- Needed: 100 a year, for the front of a transport robot's tower. It closes an opening in the shell and holds a camera's window.
- Datum: the shell's outer front face, its middle plane, and the opening's lower edge at that face.
- Shell: 3 mm thick, 256 mm wide, outer corners R18. The part goes in from behind and is fixed to its inside.
- Opening: right across the front and round both corners, ending 22 mm back. It runs from 0 to 252 mm high at the face, and from 14 to 245 mm at its back.
- Above it, a slot 92 mm wide rises to 319 mm, with R6 corners.
- Camera: centred 286 mm up, its front 18 mm behind the face; its lenses span 59 mm.
- Window pane: 78 x 48 x 2 mm, fitted from the front and set back from the face.
- Black; indoor use; touched by hands.

The shape wraps two corners, has sloping edges and carries a pocket for the camera. Bent sheet cannot do that in one piece, and 100 a year does not repay a mould. It is printed in PA12 and painted black.

The visible wall is 3 mm thick in front and 4 mm at the flanks. It lies 11 mm behind the tower's front and 4 mm inside its flanks, so the recess reads as one band round the corners. Behind the shell the insert thickens to a 5 mm rim, which laps the opening by about 10 mm and the camera slot by 6 mm. That rim is the bonding face.

The camera looks through a 68 x 38 mm opening. It clears the 59 mm span of the lenses, and leaves a 5 mm ledge all round for gluing the pane. The pane's front ends 9 mm behind the tower's face. The wall's back stays 4 mm clear of the camera.

The model, in CadQuery:

```python
"""Front insert. x is forward and z is up; the origin is in the shell's middle plane, 406 mm behind its outer front face and 428 mm below the opening's lower edge there."""

import cadquery as cq

SKIN = 3
TOWER_X, TOWER_FRONT, TOWER_HALF, TOWER_R = 295, 406, 128, 18
SHELL_FOOT = (359, 328)
SHELL_TOP = 1115
RECESS_X, RECESS_FACE, RECESS_Z, RECESS_MOUTH = 384, 395, (442, 673), (428, 680)
WINDOW_HALF, WINDOW_TOP, WINDOW_R, PANE = 46, 747, 6, (78, 48, 2)
LIP = 10
CAMERA_Z = 714


def rounded(x, z, length, width, radius, depth):
    """A block with rounded corners, drawn from the front and centred at height z."""
    return (
        cq.Workplane("YZ", origin=(x, 0, z))
        .rect(length, width)
        .extrude(depth)
        .edges("|X")
        .fillet(radius)
    )


def upright(front, half, r, z0, z1):
    """A block from the tower's rear to front, with its two front corners rounded."""
    return (
        cq.Workplane("XY", origin=(0, 0, z0))
        .polyline([(TOWER_X, -half), (front, -half), (front, half), (TOWER_X, half)])
        .close()
        .extrude(z1 - z0)
        .edges("|Z and >X")
        .fillet(r)
    )


def tower_body(inset, z0, z1):
    return upright(TOWER_FRONT - inset, TOWER_HALF - inset, TOWER_R - inset, z0, z1)


def window(x, grow=0):
    low = RECESS_MOUTH[1] - 2 * LIP
    top = WINDOW_TOP + grow
    return rounded(x, (top + low) / 2, 2 * (WINDOW_HALF + grow), top - low, WINDOW_R + grow, 3 * LIP)


def mouth_edge(x, z, front):
    """A recess across the tower's front, from the side: z high at its back x, and front high at the face."""
    past = [b + (b - a) * 2 * LIP / (TOWER_FRONT - x) for a, b in zip(z, front)]
    return [(x, z[0]), (TOWER_FRONT + 2 * LIP, past[0]), (TOWER_FRONT + 2 * LIP, past[1]), (x, z[1])]


def mouth(x, z, front, grow=0):
    """A cut across the whole tower, drawn from the side."""
    profile = cq.Workplane("XZ").polyline(mouth_edge(x, z, front)).close()
    if grow:
        profile = profile.offset2D(grow, "intersection")
    return profile.extrude(TOWER_HALF + 20, both=True)


def recess(grow):
    """The room in front of the black insert: the wide recess and the camera's pocket above it."""
    half, r = TOWER_HALF - SKIN - 1 - grow, RECESS_FACE - RECESS_X - 1 - grow
    core = upright(RECESS_FACE - grow, half, r, 0, SHELL_TOP)
    return (
        mouth(RECESS_X, RECESS_Z, RECESS_MOUTH, grow)
        .cut(core)
        .union(window(RECESS_FACE - grow, grow))
    )


result = (
    mouth(RECESS_X, RECESS_Z, RECESS_MOUTH, LIP)
    .union(window(RECESS_FACE - SKIN, WINDOW_R))
    .intersect(tower_body(SKIN, SHELL_FOOT[1], SHELL_TOP))
    .cut(tower_body(2 * SKIN + 2, SHELL_FOOT[1], SHELL_TOP).cut(recess(SKIN)))
    .cut(recess(0))
    .cut(rounded(RECESS_FACE, CAMERA_Z, PANE[0] - 10, PANE[1] - 10, 4, -SKIN))
)
```
